This shaft runs in the servo motors of a packing robot, three to a robot, so 120 a year. It turns at up to 3,000 rpm and passes 43 N m steadily, 94 N m at peak.

Measure from the motor's mounting face, with the drive end negative:

- input gear: bore 28, from −52 to −6, key 8 x 7 x 28, drawn on by an M8 screw in the shaft's end
- oil seal: for 32 mm, lip at 0
- front ball bearing: 35 x 72 x 17, from 7 to 24, fitted from the drive end
- magnet rotor: bore 38, from 35 to 155, pressed on
- rear ball bearing: 25 x 52 x 15, from 166 to 181
- brake hub: bore 25.05, from 195 to 218, with the same key, glued
- encoder disc: bore 10, from 227 to 239, glued

There is grease outside the seal.

Every diameter must let the parts before it pass, so the shaft steps down both ways from a 41 mm collar. The front bearing seats against one side of the collar and the magnet rotor against the other.

I turn it from C45, 290 mm long, and grind the seats. The bearing seats are 0.01 mm over size and the rotor's 0.02, for press fits.

The seal runs on a 32 mm step of its own, hardened against the lip. It is smaller than the 35 mm bearing seat, so the bearing slides over it without scratching it.

The drive end is weakest, where the keyway cuts 4 mm into 28. On the 24 mm that remains, 94 N m gives 16 x 94,000/(π x 24³) = 35 MPa, which C45 bears easily. That end stops at −50, 2 mm short of the gear's floor, so the M8 screw pulls the gear against the step at −6 and not against the shaft's end.

CAD program (build123d, mm):

```python
"""Arm motor shaft."""

from types import SimpleNamespace as Sizes
from build123d import *

PITCH = {3: 0.5, 4: 0.7, 5: 0.8, 6: 1, 8: 1.25, 10: 1.5, 12: 1.75, 16: 2, 20: 2.5}
TAP_DRILL = {3: 2.5, 4: 3.3, 5: 4.2, 6: 5, 8: 6.8, 10: 8.5, 12: 10.2, 16: 14, 20: 17.5}
TIGHT = 0.02
BEARING_FIT = 0.01
SLIP = 0.05  # clearance of a pilot
BIG_SERVO = Sizes(name="Arm motor", across=180, bore=165, spigot=150, flange=232, bolts=(208, 4, 12), ties=(175, 4, 5), rim=188, pilot=114.3, stack=120, heads=8, rotor=120, pocket=(78, 20, 50),
                  front=(35, 72, 17), rear=(25, 52, 15), seal=(32, 52), clip=(2.5, 75, 2.65), wave=0.6, nose=28, reach=50, key=8, brake=120, gear=200, draw=(8, 160), winding=(6, 8, 3))
SHIELD = 18
LIP = 6
WINDING_GAP = 3
REAR_SHIELD = 22
BRAKE = 32
ENCODER = 18
UP, DOWN = Rot(0, 0, 0), Rot(180, 0, 0)
RIGHT = Rot(0, 90, 0)
UNDER = (Align.CENTER, Align.CENTER, Align.MAX)


def lift(z):
    return Pos(0, 0, z)


def drilled(spots, d, depth):
    with Locations(*spots):
        Cylinder(d / 2, depth, align=UNDER, mode=Mode.SUBTRACT)


def tapped(spots, d, depth):
    """Blind threads, with the tap drill's run-out."""
    drilled(spots, TAP_DRILL[d], depth + 3 * PITCH[d])
    drilled(spots, d, depth)


def turned(*steps, at=UP):
    """A solid of revolution about z through (diameter, z) or (diameter, z, chamfer)."""
    points = []
    for before, here, after in zip(steps[-1:] + steps[:-1], steps, steps[1:] + steps[:1]):
        corner = Vector(here[0] / 2, 0, here[1])
        points += [corner + (Vector(p[0] / 2, 0, p[1]) - corner).normalized() * here[2] for p in (before, after)] if len(here) > 2 else [corner]
    return at * Solid.revolve(Face(Wire.make_polygon(points)), 360, Axis.Z)


def keyway(spot, width, length):
    with BuildSketch(Plane(spot)) as slot:
        SlotOverall(length, width)
    extrude(slot.sketch, amount=width, mode=Mode.SUBTRACT)


def stack_ends(s):
    start = SHIELD + LIP + WINDING_GAP + s.heads
    return start, start + s.stack


def housing_end(s):
    return stack_ends(s)[1] + s.heads + WINDING_GAP + LIP


def key_spots(s):
    """The floors of the shaft's keyways: for the input gear, and for the brake's hub."""
    deep = 4 if s.key == 8 else 3
    return [Pos(d / 2 - deep, 0, z) * RIGHT for d, z in ((s.nose, 18 - s.reach), (s.rear[0], housing_end(s) + REAR_SHIELD + 13))]


def journals(s):
    """Diameter and ends of the shaft's ground rounds: the seal's hardened track, which the front bearing passes clear of, and the two bearing seats."""
    top, end = SHIELD + LIP, housing_end(s)
    step = top - s.front[2] - 1
    return [(s.seal[0], -6, step - (s.front[0] - s.seal[0])), (s.front[0] + BEARING_FIT, step, top), (s.rear[0] + BEARING_FIT, end - LIP, end + REAR_SHIELD + BRAKE - 2)]


s = BIG_SERVO

front, rear, end = s.front[0], s.rear[0], housing_end(s)
(track, z0, z1), (journal, z2, z3), _ = journals(s)
collar, seat, shoulder, brake = front + 6, front + 3 + TIGHT, stack_ends(s)[0], end + REAR_SHIELD + BRAKE
with BuildPart() as part:
    add(turned((0, -s.reach), (s.nose - 0.02, -s.reach, 1), (s.nose - 0.02, z0), (track, z0, 0.5), (track, z1), (journal, z2), (journal, z3), (collar, z3, 0.5),
               (collar, shoulder, 0.5), (seat, shoulder), (seat, end - LIP - 2, 0.5), (rear + 6, end - LIP - 2), (rear + 6, end - LIP, 0.3),
               (rear + BEARING_FIT, end - LIP), (rear + BEARING_FIT, brake - 2, 0.8), (10 - SLIP, brake - 2), (10 - SLIP, brake + ENCODER - 4, 0.5), (0, brake + ENCODER - 4)))
    for spot in key_spots(s):
        keyway(spot, s.key, 28)
    tapped([lift(-s.reach) * DOWN], s.draw[0], 2.5 * s.draw[0] + 2)

result = part.part
```
